This plate is the left front part of a wet bench's worktop, round a glove-wash bowl. It lifts out for cleaning the drip tray below.
Datum, in mm: x from the left cheek's inside face, y from the rear face of the shield track in front.
- Room: x 0 to 478, y 0 to 255, with another plate beyond each seam.
- Bearers lie under x 0 to 20 and 468 to 488, and a sill under the first 19 of y.
- The bowl stays on the tray. Its outside is x 140 to 350, y 106 to 232, and its edge stands 15 above the bearers.
- A rim, x 80 to 372 and y 61 to 254, is welded on top, as are two 50 mm polypropylene holsters at x 35, y 124 and 199. A hose union 15 across reaches 10 above the bearers beneath the first, and its 6 mm hose rises through that holster; the second must drain.
- Spills of buffered hydrofluoric acid must run through to the tray.
- The front bears 200 N from a bottle or a leaning operator.
- 40 a year.

Spilt acid and welded polypropylene fittings lead to PP, routed from 15 mm sheet. That thickness brings the plate's top level with the bowl's edge, so the rim lies flat over both.

The plate is 477 × 254 mm, 0.5 mm short of each limit. Its window clears the bowl by 2 mm along each side and 1.2 mm at the corners, so the plate lifts off while the bowl stays.

The narrowest place is the 20.5 mm strip behind the bowl, but the rim welded over it rests on the bowl's edge. The load falls on the 103.5 mm strip in front, of which its row of 8 mm holes leaves 95.5 mm. Over the 448 mm between bearers, 200 N gives 200 × 448 / 4 = 22,400 N mm, and 22,400 / (95.5 × 15² / 6) = 6.3 MPa, without counting the sill. A 10 mm plate would sag 1.5³ = 3.4 times as far.

Under each holster is a 24 mm hole, which takes the hose union in one and drains the other. Eight 8 mm holes to the right of the rim let spills through; the rim covers most of the rest. With those alone, acid would stand where the operator leans, up to 388 mm from the nearest hole: in front of the rim and round the holsters the edge gaps lie over the sill and a bearer, but for the seam behind the holsters, which at 1 mm is too narrow to rely on. So eleven more 8 mm holes go there: nine at y 40, every 50 mm from x 40 to 440, and two at x 35, y 161.5 and 239. No spot in front of the rim is over 57 mm from a hole.

The part in CadQuery (millimetres):

```python
"""Left front deck.

Sizes are the bench's: x from its middle, y from its front. The solid's origin is the plate's own corner, 0.5 mm inside the brief's datum in x and y.
"""

import cadquery as cq

T = 12  # white PP sheet
XO = 650
XI = XO - T
CORNER = 4
STEP_Y = 290
DECK = (890, 905)
SEAM_X, SEAM_Y, DECK_PLAY = 160, STEP_Y + T / 2, 0.5
DECK_SIDE = (-XI + DECK_PLAY, -SEAM_X - DECK_PLAY)
DECK_FRONT = (41 + DECK_PLAY, SEAM_Y - DECK_PLAY)
DECK_HOLE, DECK_PITCH, DECK_FIRST, DECK_ROWS = 8, 50, 590, (128, 178, 228, 278, 328, 778, 828)
WALL = 10
BOWL = ((-488, -298), (157, 263))
BOWL_OUTSIDE = [(low - WALL, high + WALL) for low, high in BOWL]
BOWL_RIM = ((-558, -266), (102, 295))
HOLSTERS = [(-603, 165), (-603, 240)]
SPILL_HOLES = [*[(x, 81) for x in range(-598, -197, 50)], (-603, 202.5), (-603, 280)]  # in front of the rim, then between and behind the holsters


def mid(ends):
    return (ends[0] + ends[1]) / 2


def size(ends):
    return ends[1] - ends[0]


def grown(ends, by):
    return (ends[0] - by, ends[1] + by)


def lies_in(p, u, v):
    return u[0] < p[0] < u[1] and v[0] < p[1] < v[1]


# A sketch plane that takes the bench's sizes and leaves the board lying flat, its corner at the origin.
datum = cq.Workplane("XY", origin=(-DECK_SIDE[0], -DECK_FRONT[0], 0))


def span(u, v):
    return datum.center(mid(u), mid(v)).rect(size(u), size(v)).extrude(size(DECK))


# A lift-out plate, perforated to the right of the rim, in front of it and round the holsters.
x, y = grown(DECK_SIDE, -12), grown(DECK_FRONT, -12)
covered = (grown((-XI, BOWL_RIM[0][1]), 6), grown(BOWL_RIM[1], 6))
places = [(DECK_FIRST - k * DECK_PITCH, row) for k in range(2 * XI // DECK_PITCH) for row in DECK_ROWS]
places = [p for p in places if lies_in(p, x, y) and not lies_in(p, *covered)] + SPILL_HOLES

window = span(*(grown(ends, 2) for ends in BOWL_OUTSIDE)).edges("|Z").fillet(CORNER)
perforation = datum.pushPoints(places).circle(DECK_HOLE / 2).extrude(size(DECK))
holsters = datum.pushPoints(HOLSTERS).circle(24 / 2).extrude(size(DECK))

result = span(DECK_SIDE, DECK_FRONT).cut(window).cut(perforation).cut(holsters)
```
